- Job: left-hand beam of a router's base. It carries a guide rail and holds both ends of a drive screw apart.
- Datum: front end, underside.
- End plates: inner faces 1,120 apart. Each has four M8 screws on a 40 square, and two 5 mm pins standing 6 out, 5.5 from the faces at the lower outer and upper inner corners.
- Outer side: rail 15 wide, centred 60 up, M4 screws every 60 from 20.
- Inner side: four cross members at 20, 460, 900 and 1,100, with M8 threads in their ends, 20 and 60 up.
- Top: planks with M6 threads 20 from the inner side, at 145, 355, 565 and 775.
- Underneath: a board from 60 rearward, with M6 screws 20 from the outer side, at 190 and 990.
- Load: 1.9 kN along the screw; 300 N on the rail.
- 20 a year.

Nearly every neighbour sits 20 or 60 mm from an edge. That is the grid of an 80 × 80 slotted profile with two slots on each side, so I use that extrusion in 6063-T6. The rail then needs no machined seat: its screws go into a nut strip in the upper outer slot.

The ends are milled to 1,120 mm, because they set the distance between the screw's supports. The four cores are tapped M8, 16 deep. At each end the pin at the lower outer corner, next to the screw, locates in a 5 mm reamed socket. The other socket is eased to 5.1 mm and only stops the plate turning.

The cross members' screw heads lie in the inner slots. Eight 7 mm holes through the member let a key reach them from outside. Four 6.6 mm holes take the plank screws from below, with their heads seated at the slot's floor.

CAD program (CadQuery, mm):

```python
"""Side member left. Origin in the middle of the front end's section; x outward, y up, z rearward, so UP names the rear end and FRONT the underside."""

import cadquery as cq

EDGE_R = 2  # corners of the hollow's arms
INSIDE_R = 5
CLEARANCE = 6.6  # M6, ISO 273, medium
COUNTERBORE = 11  # for M6 ISO 4762 heads
DOWEL_D, DOWEL_L, DOWEL_IN, DOWEL_PILOT = 5, 16, 10, 4.8  # ISO 8734; pressed into a blind hole of the plate that it locates
DOWEL_EASED = 5.1  # the socket of a plate's second dowel, which only clocks it and takes up the error in their spacing
CELL = 40
PROFILE_R = 2
SLOT_MOUTH = 8.2
SLOT_LIP = 4.5
SLOT_W = 20
SLOT_SIDE = 6.5  # depth at which the slot's side turns to 45 degrees
SLOT_DEPTH = 12.2
DIE_R = 0.5
CORE_D, CORE_TAP = 6.8, 8  # tapped M8
CORE_THREAD = 16
VOID_NECK, VOID_SHOULDER, VOID_WAIST, VOID_WALL = 6, 12.5, 5.5, 4  # the hollow between two cores
KEY_HOLE = 7  # lets a hexagon key reach a screw head that lies in a slot
HEAD_SEAT = 13  # depth of a screw's seat in a slot's floor
DOWEL_EDGE = 5.5  # from the profile's faces to a dowel in its corner
BASE_L = 1120
PLANK_L = 900
PLANK_FRONT = 10
CROSS_PITCH = 440  # of the three cross members under the table; the fourth lies at the rear end
OUTER_BOLTS, OUTER_BOLT_PITCH = 4, 210  # of an outer plank, clear of the side member's key holes
SIDES = (1, -1)
BASE_H = 2 * CELL
CROSS_YS, REAR_Y = [CELL / 2 + k * CROSS_PITCH for k in range(3)], BASE_L - CELL / 2
OUTER_BOLT_YS = [PLANK_FRONT + PLANK_L / 2 + (k - (OUTER_BOLTS - 1) / 2) * OUTER_BOLT_PITCH for k in range(OUTER_BOLTS)]


def symmetric(right):
    """A whole outline from its right half, listed upward."""
    return right + [(-x, y) for x, y in reversed(right)]


def dowel_socket(d):
    """Blind H7 hole for a dowel, with a lead-in, drilled deeper only by the drill's point."""
    depth, mouth = DOWEL_L - DOWEL_IN + 2, DOWEL_D + 0.8
    return (
        cq.Workplane("XZ")
        .polyline([
            (0, 0),
            (mouth / 2, 0),
            (d / 2, (mouth - d) / 2),
            (d / 2, depth),
            (DOWEL_PILOT / 2, depth),
            (0, depth + 0.3 * DOWEL_PILOT),
        ])
        .close()
        .revolve(360, (0, 0), (0, 1))
    )


# The profile with its slots
floor = SLOT_W / 2 - (SLOT_DEPTH - SLOT_SIDE)
slot = (
    cq.Workplane("XY")
    .polyline(symmetric([
        (SLOT_MOUTH / 2, 0),
        (SLOT_MOUTH / 2, SLOT_LIP),
        (SLOT_W / 2, SLOT_LIP),
        (SLOT_W / 2, SLOT_SIDE),
        (floor, SLOT_DEPTH),
    ]))
    .close()
    .extrude(BASE_L)
)
bar = cq.Workplane("XY").rect(BASE_H, BASE_H).extrude(BASE_L)
for quarter in range(4):
    for k in SIDES:
        bar = bar.cut(slot.translate((k * CELL / 2, -CELL, 0)).rotate((0, 0, 0), (0, 0, 1), 90 * quarter))
bar = (
    bar.edges("|Z").filter(lambda e: abs(e.Center().x) + abs(e.Center().y) < BASE_H - 1).fillet(DIE_R)
    .edges("|Z").filter(lambda e: abs(e.Center().x) + abs(e.Center().y) > BASE_H - 1).fillet(PROFILE_R)
)

# The hollow between the cores
waist = CELL / 2 + VOID_WAIST
arm = [
    (VOID_SHOULDER, waist),
    (VOID_NECK, waist + VOID_SHOULDER - VOID_NECK),
    (VOID_NECK, CELL - VOID_WALL),
]
arms = (
    cq.Workplane("XY")
    .polyline(symmetric([(x, -y) for x, y in reversed(arm)] + arm))
    .close()
    .extrude(BASE_L)
)
void = (
    arms.union(arms.rotate((0, 0, 0), (0, 0, 1), 90))
    .edges("|Z").filter(lambda e: max(abs(e.Center().x), abs(e.Center().y)) > VOID_SHOULDER + 1).fillet(EDGE_R)
    .edges("|Z").filter(lambda e: max(abs(e.Center().x), abs(e.Center().y)) < VOID_SHOULDER + 1).fillet(INSIDE_R)
)
bar = bar.cut(void)

# Cores, threaded at both ends; threads are plain, at their major diameter
cores = cq.Workplane("XY").rarray(CELL, CELL, 2, 2).circle(CORE_D / 2).extrude(BASE_L)
threads = cq.Workplane("XY").rarray(CELL, CELL, 2, 2).circle(CORE_TAP / 2).extrude(CORE_THREAD)
bar = bar.cut(cores).cut(threads).cut(threads.translate((0, 0, BASE_L - CORE_THREAD)))

# The locating and the clocking socket at each end
DOWEL_AT = CELL - DOWEL_EDGE
for d, k in ((DOWEL_D, 1), (DOWEL_EASED, -1)):  # the locating one lies next to the screw
    socket = dowel_socket(d).translate((k * DOWEL_AT, -k * DOWEL_AT, 0))
    bar = bar.cut(socket).cut(socket.mirror("XY", (0, 0, BASE_L / 2)))

# Plank screws, from the underside
bar = (
    bar.copyWorkplane(cq.Workplane("XZ", origin=(0, -CELL, 0)))
    .pushPoints([(-CELL / 2, y) for y in OUTER_BOLT_YS])
    .cboreHole(CLEARANCE, COUNTERBORE, HEAD_SEAT, BASE_H)
)

# Key holes for the cross members' screws
result = (
    bar.copyWorkplane(cq.Workplane("YZ", origin=(CELL, 0, 0)))
    .pushPoints([(k * CELL / 2, y) for k in SIDES for y in CROSS_YS + [REAR_Y]])
    .hole(KEY_HOLE, BASE_H)
)
```
